- Cools a closed electric motor: draws air in through a grille behind it and sends it outward, where the cowl turns it forward along the frame. About 230 W to carry off.
- Runs at up to 3,600 rpm, and must blow equally in both directions.
- Datum: the shaft's shoulder, z = 0, positive toward the grille.
- Shaft: 15 mm, knurled, with a flat 6.5 mm from the axis, up to z = 24. A retaining ring sits from z = 20.1.
- Fixed shield: its face is at z = -3.
- Cowl, inside: 77 mm radius at z = 0, 73 mm at z = 22; end wall at z = 36.
- Air at 40 °C, with dust and spray.
- 20,000 a year.

Equal flow both ways means straight radial blades. Curved ones would move more air one way and less the other.

There are nine blades on a disc of 63 mm radius. That leaves about 14 mm to the cowl all round, through which the air turns forward. The blades reach z = 22 mm and stay 14 mm from the end wall. At 3,600 rpm the tips run at 24 m/s, which a glass-filled polypropylene moulding bears easily, and damp doesn't harm it.

Everything draws along the axis. The blades taper from about 2.1 mm at the disc to 1.1 at the edge; the disc is 2.5 mm thick, and the hub wall much the same except behind the flat.

The hub is 20 mm long and fills the seat between shoulder and ring. Its D-shaped bore takes the torque on the flat. Two mould pins meet in its middle, so the bore is narrowest there, 0.18 mm tighter than the shaft, and opens by half a degree toward both ends. A cone at the mouth leads the shaft in.

The model, in CadQuery:

```python
"""Fan. Straight blades blow alike in both directions. The bore is drafted from its waist, and tight on the shaft's knurl and flat from end to end"""

from math import radians, tan
import cadquery as cq

DRAFT = 1.5
SLOPE = tan(radians(DRAFT))
FAN_SEAT_D = 15
FAN_FLAT = 6.5
FAN_HUB_L = 20
FAN_R = 63
FAN_H = 22
FAN_T = 2.5
BLADES = 9
FAN_TIGHT = 0.09


def revolved(points, corner, radius):
    """A polygon, rounded at one corner and turned about Z."""
    profile = (
        cq.Sketch()
        .polygon([*points, points[0]])
        .vertices(cq.selectors.NearestToPointSelector((*corner, 0)))
        .fillet(radius)
    )
    return cq.Workplane("XZ").placeSketch(profile).revolve(360, (0, 0, 0), (0, 1, 0))


hub = FAN_SEAT_D / 2 + FAN_T

# blades
root = 1
grow = (FAN_H - root) * SLOPE
blades = (
    cq.Workplane("XY", origin=(0, 0, root))
    .polarArray((FAN_R + hub) / 2 - 1, 180 / BLADES, 360, BLADES)
    .rect(FAN_R - hub + 2 * grow, 1.1 + 2 * grow)
    .extrude(FAN_H - root, taper=DRAFT)
)
tip = (FAN_R - 3, FAN_H)
envelope = revolved(
    [(0, 0), (FAN_R, 0), tip, (hub + 14, FAN_H), (hub, FAN_HUB_L - 4), (0, FAN_HUB_L - 4)],
    tip,
    4,
)

# disc and hub
foot = (hub + 0.4, FAN_T)
body = revolved(
    [(0, 0), (FAN_R, 0), (FAN_R - 0.1, FAN_T), foot, (hub, FAN_HUB_L), (0, FAN_HUB_L)],
    foot,
    1,
)

# bore, narrowest at half its length
waist = FAN_SEAT_D / 2 - FAN_TIGHT
flat = FAN_FLAT - FAN_TIGHT
flare = FAN_HUB_L / 2 * tan(radians(0.5))
bore = (
    cq.Workplane("XZ")
    .polyline([
        (0, 0),
        (waist + flare, 0),
        (waist, FAN_HUB_L / 2),
        (waist + flare, FAN_HUB_L),
        (0, FAN_HUB_L),
    ])
    .close()
    .revolve(360, (0, 0, 0), (0, 1, 0))
)
flatted = (
    cq.Workplane("XZ")
    .polyline([
        (-FAN_SEAT_D, 0),
        (flat + flare, 0),
        (flat, FAN_HUB_L / 2),
        (flat + flare, FAN_HUB_L),
        (-FAN_SEAT_D, FAN_HUB_L),
    ])
    .close()
    .extrude(FAN_SEAT_D, both=True)
)
lead_in = cq.Workplane(obj=cq.Solid.makeCone(FAN_SEAT_D / 2 + 0.1, FAN_FLAT - 0.5, 2))

result = (
    blades.intersect(envelope)
    .union(body)
    .cut(bore.intersect(flatted))
    .cut(lead_in)
)
```
